This cover closes the lower end of a pendulum lobe in a ball robot and carries its charging coils. Datum: ball centre, y up, z outward.

It sits on a plate at z 63, below y 0, with M4 threads at (±168, −22) and (±168, −135). Under it lies a battery whose outer corners are at (±82.5, −194, 133), and round the battery's lower end a steel cradle whose outer corners are at (±160, −173.5, 83). A 60 mm motor at (0, −50) ends at z 198 and must show through.

Two upper covers meet it at y 0. Their M4 screws come down at (±21, 8) and need threads in a face at z 180.

Four coils, 40 mm across and 3 mm thick, face outwards, as near the ball's skin as possible: 26° and 37° up from the bottom towards z, 5.5° to either side. They are fitted from outside.

The lobe must pass lengthways through a bore of 202 mm radius and stay 40 mm inside a skin of 301 mm radius. Two a year.

The room suggests the shape: a cylinder of 189 mm radius about the long axis, ending in a sphere of 254 mm radius, blended by 40 mm. It passes the bore, stays 47 mm off the skin, and its 2.5 mm wall clears the battery's corners by about 2 mm, but the cradle's by only 0.5 mm. A print of this size can be off by as much; where it touches the cradle, its inside is to be filed back by 0.5 mm, which leaves a wall of 2 mm. PA12 powder printing makes such a shell with all its wells in one piece, without a mould.

Each coil lies in a round pocket, 40.6 mm across, open to the outside. The flat floor is 250 mm from the centre, so the coil's face comes to 253 mm. At the coil's edge the sphere has fallen to 253.2 mm, so nothing stands proud. The floor is 1.5 mm thick, with a 6 mm hole for the leads.

Screw wells go down to 4 mm seats on the plate. Their holes are 4.8 mm, to allow for shrinkage across 336 mm. A 10 mm thick tab reaches under the upper covers and takes their two inserts. The motor gets a 70 mm hole.

CAD program (build123d, mm):

```python
"""Charging cover."""

import math
from functools import cache
from build123d import *

MODULE = 1.25
PINION_TEETH = 24
GEAR_TEETH = 56
GEAR_CENTRES = MODULE * (PINION_TEETH + GEAR_TEETH) / 2
SLOT_HALF = 43
PLATE_T = 20
PLATE_TOP = SLOT_HALF + PLATE_T
LOBE_R = 189
REACH = 254
COVER_T = 2.5
COVER_BLEND_R = 40
COVER_BOSS_D, COVER_SEAT = 13, 4
BELLY_SCREWS = [(s * 168, y) for s in (1, -1) for y in (-22, -135)]
BELLY_HOLE_D = 4.8  # coarse clearance, ISO 273, for the print's shrinkage across the lobe
CREST_SCREW = (21, 8)
CREST_TAB_AT = 180
MOTOR_HOLE_D = 70
COIL_D, COIL_T, COIL_SIDE, COIL_RISES = 40, 3, 5.5, (26, 37)
THREAD = {3: (0.5, 2.5, 3.4, 6.2), 4: (0.7, 3.3, 4.5, 8), 5: (0.8, 4.2, 5.5, 9.5), 6: (1, 5, 6.6, 11), 8: (1.25, 6.8, 9, 14), 10: (1.5, 8.5, 11, 18)}
INSERT_D = 5
INSERT_L = 8
UP = (Align.CENTER, Align.CENTER, Align.MIN)


def at_height(points, z):
    return [(x, y, z) for x, y in points]


def leg(hypotenuse, other):
    return math.sqrt(hypotenuse**2 - other**2)


PINION_AT = (0, -GEAR_CENTRES)
CREST_SCREWS = [(s * CREST_SCREW[0], CREST_SCREW[1]) for s in (1, -1)]
COIL_SEATS = [Rot(rise * -1, 0, 0) * Rot(0, 0, s * COIL_SIDE) * Pos(0, COIL_T + 1 - REACH, 0) * Rot(90, 0, 0) for rise in COIL_RISES for s in (1, -1)]


@cache
def belly_body(wall=0.0):
    """The lower end of a lobe, or the room inside its cover."""
    side, end = LOBE_R - wall, REACH - wall
    with BuildPart() as body:
        with BuildSketch() as section:
            Circle(end)
            Rectangle(side, REACH + 1, align=(Align.MIN, Align.MAX), mode=Mode.INTERSECT)
            fillet(section.vertices().sort_by_distance((side, -leg(end, side)))[0], COVER_BLEND_R - wall)
        revolve(axis=Axis.Y, revolution_arc=-180)
    return body.part


def boss_columns(places, low):
    """Columns that rise from the height low to beyond the cover."""
    with BuildPart() as columns:
        with Locations(*at_height(places, low)):
            Cylinder(COVER_BOSS_D / 2, LOBE_R, align=UP)
    return columns.part


coil_seats = COIL_SEATS

tab_w, tab_t = 2 * CREST_SCREW[0] + COVER_BOSS_D, INSERT_L + 2
with BuildPart() as room:
    add(belly_body(COVER_T))
    add(boss_columns(BELLY_SCREWS, 0), mode=Mode.SUBTRACT)
    with Locations((0, 0, CREST_TAB_AT - tab_t)):
        Box(tab_w, 2 * COVER_SEAT, LOBE_R, align=UP, mode=Mode.SUBTRACT)
    for seat in coil_seats:
        with Locations(seat * Pos(0, 0, -1.5)):
            Cylinder(COIL_D / 2 + 2.5, 10, align=UP, mode=Mode.SUBTRACT)
with BuildPart() as cover:
    add(belly_body())
    split(bisect_by=Plane.XY.offset(PLATE_TOP))
    add(room.part, mode=Mode.SUBTRACT)
    with Locations((0, 0, CREST_TAB_AT)):
        Box(tab_w, 2 * CREST_SCREW[1], tab_t, align=(Align.CENTER, Align.MIN, Align.MAX))
    with Locations(*at_height(CREST_SCREWS, CREST_TAB_AT)):
        Hole(INSERT_D / 2, tab_t)
    with Locations(PINION_AT):
        Hole(MOTOR_HOLE_D / 2)
    with Locations(*at_height(BELLY_SCREWS, LOBE_R)):
        CounterBoreHole(BELLY_HOLE_D / 2, THREAD[4][3] / 2, LOBE_R - PLATE_TOP - COVER_SEAT)
    for seat in coil_seats:
        with Locations(seat):
            Cylinder(COIL_D / 2 + 0.3, 10, align=UP, mode=Mode.SUBTRACT)
            Hole(6 / 2, 3)

result = cover.part
```
